This piece is the outer skin of a children's board book: back, spine and front cover in one. Measure x from the page folds toward the fore edge and y from mid-height. The block inside is 150 mm square and 17.8 to 20.6 mm thick, and every spread must open flat without the skin pulling on the folds. Both covers can be glued to it from x = 8 mm outward. In the back, a sound module shows a face of 38 x 48 mm centred at x = 50, joined to one of 18.4 x 21.6 mm centred at x = 74.5; it stands 0.5 mm out of the module's floor and must end flush. Sound leaves the module through six groups of small holes, each group 4.6 mm across, evenly spaced on a circle of 8.5 mm radius at x = 100.5, with one group straight toward the fore edge. The front has a 20 x 16 mm window at (96, -29), its lower edge arched inward at 30 mm radius. Children chew the corners. 20,000 a year.

Laminated card, cut on a steel-rule die and creased, gives skin and hinge in one piece. It is 0.5 mm thick, which brings the module's face flush.

The length between the glue lines matters most. Shut round the thickest block, the card needs about 8 + 21 + 8 = 37 mm; I give it 38.7 mm, so it stands clear of the folds. With the front cover open the spare length has to go somewhere, so an extra crease lets it fold into a small tuck. The other creases are at both joints and both edges of the spine, with a middle radius of 0.75 mm.

The cut-out follows the module's face with 0.5 mm of play. Six 5 mm holes let the sound out, small enough to leave card between them. The free corners have a radius of 8 mm.

The part in FreeCAD (millimetres):

```python
"""Cover wrap, bent as in the book open at its first spread: the back lies on z = 0, and the front is swung over to negative x."""

import FreeCAD as App
import Part
from FreeCAD import Vector
import math

PAGE = 150
CORNER_R = 8
SHEET_T = 0.2  # laminated spread sheet
SPACER_T = 1  # board inside a leaf
WRAP_T = 0.5
LINER_T = 0.5  # board inside each cover
CORE_T = 8
FOLD_R = SHEET_T  # fresh folds hold the leaves apart
SPINE_GAP = 1  # the spine strip is not glued to the folds
JOINT = 8  # nor to the covers this far from the spine, where it is creased to swing away
CREASE_R, BACK_RISE = 1.5 * WRAP_T, 0.4  # the back joint presses this far into the core's edge
TUCK_L, TUCK_ANGLE = 6.5, 50  # the wrap's length for shutting lies in a tuck under the open cover
OPENING = {1: 161.5, 2: 2.5, 3: 1, 4: 0.5, 5: 0.5, 6: 0.5, 7: 0.5}  # degrees at each fold
PEEP_W, PEEP_H, PEEP_ARC_R = 20, 16, 30  # window in the front cover
PATCH_AT = {1: (96, -29), 2: (70, 40), 3: (110, 10), 5: (65, -45)}  # by leaf, for four sounds
POCKET_PLAY = 0.5
MODULE = Vector(56, 0, 0)
WALL = 1.2
PLINTH_X, PLINTH_L, PLINTH_W = -6, 38, 48
DOOR_R = 2
SWITCH_X = 22.5
RECESS_L, RECESS_W, RECESS_R = 8, 14, 2  # keeps the slider below the cover's face
SPEAKER_X = 44.5
SOUND_D, SOUND_R, SOUND_N = 5, 8.5, 6
POST_D = 3.8
HALF_FOLD = FOLD_R + SHEET_T
CORE_TOP = WRAP_T + CORE_T


def pos_z(z):
    return App.Placement(Vector(0, 0, z), App.Rotation())


def opened(angle):
    """Turned up about the fold."""
    return App.Placement(Vector(0, 0, 0), App.Rotation(Vector(0, 1, 0), -angle))


FOLD = {7: pos_z(CORE_TOP + LINER_T + HALF_FOLD)}
for n in range(6, 0, -1):
    FOLD[n] = FOLD[n + 1] * opened(OPENING[n + 1]) * pos_z(SPACER_T + 2 * HALF_FOLD)
COVER = FOLD[1] * opened(OPENING[1])


def peep_window():
    """Three straight sides and a hollow one; it shows a fur patch in the first leaf when the book is shut."""
    w, h = PEEP_W / 2, PEEP_H / 2
    sagitta = PEEP_ARC_R - math.sqrt(PEEP_ARC_R**2 - w**2)
    sides = Part.makePolygon([Vector(-w, -h, 0), Vector(-w, h, 0), Vector(w, h, 0), Vector(w, -h, 0)])
    hollow = Part.Arc(Vector(w, -h, 0), Vector(0, -h + sagitta, 0), Vector(-w, -h, 0)).toShape()
    outline = Part.Wire(sides.Edges + [hollow])
    window = Part.Face(outline).extrude(Vector(0, 0, HALF_FOLD + LINER_T + WRAP_T))
    window.Placement = COVER * App.Placement(Vector(*PATCH_AT[1], 0), App.Rotation())
    return window


def rounded_plate(x, length, width, radius):
    plate = Part.makeBox(length, width, WRAP_T, Vector(x - length / 2, -width / 2, 0))
    upright = [e for e in plate.Edges if e.BoundBox.ZLength > WRAP_T / 2]
    return plate.makeFillet(radius, upright)


def plinth(play=0):
    """The housing's face round the door and the slider, flush with the cover."""
    door = rounded_plate(PLINTH_X, PLINTH_L + 2 * play, PLINTH_W + 2 * play, DOOR_R + WALL + play)
    switch = rounded_plate(
        SWITCH_X - RECESS_L / 2,
        2 * (RECESS_L + WALL + play),
        RECESS_W + 2 * (POST_D + play),
        RECESS_R + WALL + play,
    )
    return door.fuse(switch).removeSplitter()


def back_openings():
    """Cut-out for the housing's plinth, and sound holes"""
    openings = [plinth(POCKET_PLAY)]
    for i in range(SOUND_N):
        angle = math.radians(360 * i / SOUND_N)
        at = Vector(SPEAKER_X + SOUND_R * math.cos(angle), SOUND_R * math.sin(angle), 0)
        openings.append(Part.makeCylinder(SOUND_D / 2, WRAP_T, at))
    return [opening.translated(MODULE) for opening in openings]


def height(plane, x):
    """Of a sloping page above x."""
    x_dir = plane.Rotation.multVec(Vector(1, 0, 0))
    return plane.Base.z + (x - plane.Base.x) * x_dir.z / x_dir.x


def creased_line(points, radius, offset):
    """Edges along a line of points in an XZ plane, rounded at each corner and offset to one side."""

    def aside(direction):
        return direction.cross(Vector(0, 1, 0)).normalize() * offset

    edges = []
    last = points[0] + aside(points[1] - points[0])
    for before, corner, after in zip(points, points[1:], points[2:]):
        a = (before - corner).normalize()
        b = (after - corner).normalize()
        half = a.getAngle(b) / 2
        start = corner + a * (radius / math.tan(half)) + aside(a * -1)
        middle = corner + (a + b).normalize() * (radius / math.sin(half) - radius) + aside(b - a)
        end = corner + b * (radius / math.tan(half)) + aside(b)
        edges.append(Part.makeLine(last, start))
        edges.append(Part.Arc(start, middle, end).toShape())
        last = end
    edges.append(Part.makeLine(last, points[-1] + aside(points[-1] - points[-2])))
    return edges


def wrap_line():
    """Back, joint, spine, tuck and front, with a crease between each two; it shuts round the folds without pulling on them."""
    sheet = COVER * pos_z(HALF_FOLD + WRAP_T / 2)
    joint, tip = (sheet.multVec(Vector(x, 0, LINER_T)) for x in (JOINT - 1, PAGE))
    x, z = -SPINE_GAP - WRAP_T / 2, WRAP_T / 2
    top = height(sheet * pos_z(CREASE_R), x - CREASE_R) + CREASE_R * math.tan(
        math.radians(45 + TUCK_ANGLE / 2)
    )
    angle = math.radians(TUCK_ANGLE)
    tuck = (x - TUCK_L * math.cos(angle), top - TUCK_L * math.sin(angle))
    corners = [(PAGE, z), (JOINT, z), (x, z + BACK_RISE), (x, top), tuck, (joint.x, joint.z), (tip.x, tip.z)]
    return [Vector(px, -PAGE / 2, pz) for px, pz in corners]


def bent_sheet(line):
    """The line thickened to both sides, over the page's width."""
    one, other = (creased_line(line, CREASE_R, offset) for offset in (-WRAP_T / 2, WRAP_T / 2))
    first = Part.makeLine(other[0].Vertexes[0].Point, one[0].Vertexes[0].Point)
    last = Part.makeLine(one[-1].Vertexes[-1].Point, other[-1].Vertexes[-1].Point)
    outline = Part.Wire(one + [last] + other[::-1] + [first])
    return Part.Face(outline).extrude(Vector(0, PAGE, 0))


def end_corners(sheet, line):
    """The four short edges at the free ends of a bent sheet."""
    return [
        min(sheet.Edges, key=lambda e: e.CenterOfMass.distanceToPoint(Vector(end.x, y, end.z)))
        for end in (line[0], line[-1])
        for y in (-PAGE / 2, PAGE / 2)
    ]


line = wrap_line()
wrap = bent_sheet(line)
wrap = wrap.makeFillet(CORNER_R, end_corners(wrap, line))
wrap = wrap.cut(back_openings()).cut(peep_window())

result = wrap
Part.show(result)
```
